A 7-inch touchscreen in a delivery robot's head must be held against the back of its front cover.

Datum: the middle of the screen's back, a flat surface.

- The screen is 165 x 100 mm and 11 mm thick. A foam gasket in front of it has to stay squeezed from 1.5 to 1 mm.
- Four fixing points lie in the plane of the screen's back, on a pattern 226 mm wide and 38 mm high. They take 2.9 mm tapping screws from behind.
- The screen's lead leaves at the middle of its back.
- Users may press with 50 N anywhere on the glass.
- Technicians replace broken screens on site.
- 2,000 robots a year, one screen each.

Fixing points and screen back share one plane, so the part can be flat, without a fold. I cut it by laser from 2 mm DC01 and zinc plate it.

It measures 240 x 52 mm, which puts 7 mm of metal round each screw centre. The holes are 3.4 mm, with enough play for the screen to settle in its cover first.

The screen is stiff and bears on the strip out to its own edges, 30.5 mm from the screws. A 50 N press at one edge therefore bends that end with at most 50 x 30.5 = 1,525 N mm, or 44 MPa over the full width. That leaves no set, but the strip does give. If the screws hold its ends flat, the pressed edge moves back 0.04 mm. If they let the ends tilt, it moves 50 x 30.5² x 195.5² / (3 x 210,000 x 34.7 x 226) = 0.36 mm, and 0.05 mm more for the opening in the middle. Both are less than the 0.5 mm squeeze, so under a press level with the strip the gasket stays squeezed, but not down to 1 mm, as it has to.

Above and below, the screen overhangs the strip by (100 - 52) / 2 = 24 mm. Pressed with 50 N at its top edge, it rocks over the strip's edge, unless the foam holds it against the strip with 50 x 24 / 26 = 46 N, and nothing ensures that.

So the strip as drawn misses the gasket's need. It must become a plate as high as the screen, 240 x 100 mm, from 3 mm sheet. A pressed side edge then moves back at most 0.41 x 34.7 / 225 = 0.06 mm. At a corner the plate also twists, which adds 50 x 50 x 30.5 x 50 / (80,000 x 900) = 0.05 mm. That holds the gasket's 1 mm to about 0.1 mm.

A 50 x 20 mm opening in the middle passes the lead with its plug. Four screws free the strip and the screen behind it.

The part in CadQuery (millimetres):

```python
"""Screen bracket. Its face at z = 2 lies on the screen's back."""

import cadquery as cq

FACE_SCREWS = (226, 38)
BRACKET_T = 2
CLEAR = {3: 3.4, 4: 4.5, 5: 5.5, 6: 6.6}

bracket = (
    cq.Workplane("XY")
    .rect(FACE_SCREWS[0] + 14, FACE_SCREWS[1] + 14)
    .extrude(BRACKET_T)
    .edges("|Z")
    .fillet(5)
)
window = cq.Workplane("XY").rect(50, 20).extrude(BRACKET_T).edges("|Z").fillet(5)
screw_holes = (
    cq.Workplane("XY")
    .rarray(FACE_SCREWS[0], FACE_SCREWS[1], 2, 2)
    .circle(CLEAR[3] / 2)
    .extrude(BRACKET_T)
)

result = bracket.cut(window).cut(screw_holes)
```
